- Job: a through shaft that joins the two undriven rollers of a greenhouse robot running on heating pipes. A ring on the shaft counts its turns, so both rollers must turn with it.
- Positions along the shaft, from its middle:
  - bearings, 25 mm bore, at ±147.5 mm
  - counting ring, 25.05 mm bore, at 22.5 mm
  - rollers, 25 mm bore, from 197 to 277 mm each side, with keyways for 8 × 7 × 63 mm keys
  - pipe contact at ±250 mm
- A 6 mm thick disc closes each end, with one countersunk M8 × 20 screw. The plastic rollers must not be clamped by it.
- Load: up to 760 N on one roller, when two opposite corners carry the whole robot. No drive torque.
- Wet with crop spray and dew.
- 20 a year.

The pipe pushes up 102.5 mm outside the bearing, so the worst moment is 760 × 0.1025 = 78 N m. A 25 mm shaft has a modulus of 1,534 mm³, which gives 51 MPa at the bearing. The keyseats lie further out, where the moment is less than half of that.

I choose 303 stainless, as it stands the wet and cuts freely. The bar is sawn, keyseated, tapped and ground to 24.98 mm, so that the bearings slide on. The 0.5 mm end chamfers help them start.

- Length is 554.8 mm. That puts each end 0.4 mm beyond its roller, so the disc seats on steel and the roller keeps its play.
- Both keyseats are 63 × 8 mm, centred on the rollers and cut on the same side of the shaft.
- Each end is tapped M8, 20 mm deep. The screw reaches 14 mm in.

CAD program (FreeCAD, mm):

```python
"""Idler axle, along Z from one end at z = 0; its middle, from which the brief measures, is at z = 277.4."""

import FreeCAD as App
import Part
from FreeCAD import Vector

DRILL_POINT = 0.3  # of the diameter
BORE, AXLE_D = 25, 24.98
ROLLER_W = 80
ROLLER_X = 197
KEY_W = 8
KEY_DEPTH = 4
ROLLER_KEY = 63
END_TAP, END_DRILL, END_DRILL_D = 20, 25, 6.8
END_FLOAT = 0.4  # the caps seat on the shafts' ends, so that no screw clamps through nylon
IDLER_L = 2 * (ROLLER_X + ROLLER_W + END_FLOAT)
IDLER_KEYS = [(IDLER_L / 2 + side * (ROLLER_X + ROLLER_W / 2), ROLLER_KEY) for side in (-1, 1)]


def tapped(d, depth, drill_d, drill_depth):
    """The room of a blind tapped hole that goes down from z = 0."""
    down = Vector(0, 0, -1)
    thread = Part.makeCylinder(d / 2, depth, Vector(0, 0, 0), down)
    drill = Part.makeCylinder(drill_d / 2, drill_depth - depth, Vector(0, 0, -depth), down)
    point = Part.makeCone(drill_d / 2, 0, DRILL_POINT * drill_d, Vector(0, 0, -drill_depth), down)
    return thread.multiFuse([drill, point])


def key_seat(x, z, key_length):
    """The room of a round-ended key along Z, from its floor at x outwards."""
    r = KEY_W / 2
    low, high = z - key_length / 2 + r, z + key_length / 2 - r
    a, b = Vector(x, -r, low), Vector(x, -r, high)
    c, d = Vector(x, r, high), Vector(x, r, low)
    wire = Part.Wire([
        Part.LineSegment(a, b).toShape(),
        Part.Arc(b, Vector(x, 0, high + r), c).toShape(),
        Part.LineSegment(c, d).toShape(),
        Part.Arc(d, Vector(x, 0, low - r), a).toShape(),
    ])
    return Part.Face(wire).extrude(Vector(KEY_DEPTH, 0, 0))


AXLE_CHAMFER = 0.5
length = IDLER_L
keys = IDLER_KEYS
tapped_ends = (0, IDLER_L)

part = Part.makeCylinder(AXLE_D / 2, length)
part = part.makeChamfer(AXLE_CHAMFER, [e for e in part.Edges if isinstance(e.Curve, Part.Circle)])
for z, key_length in keys:
    part = part.cut(key_seat(BORE / 2 - KEY_DEPTH, z, key_length))
for z in tapped_ends:
    hole = tapped(8, END_TAP, END_DRILL_D, END_DRILL)
    hole.Placement = App.Placement(Vector(0, 0, z), App.Rotation(Vector(1, 0, 0), 0 if z else 180))
    part = part.cut(hole)

result = part.removeSplitter()
Part.show(result)
```
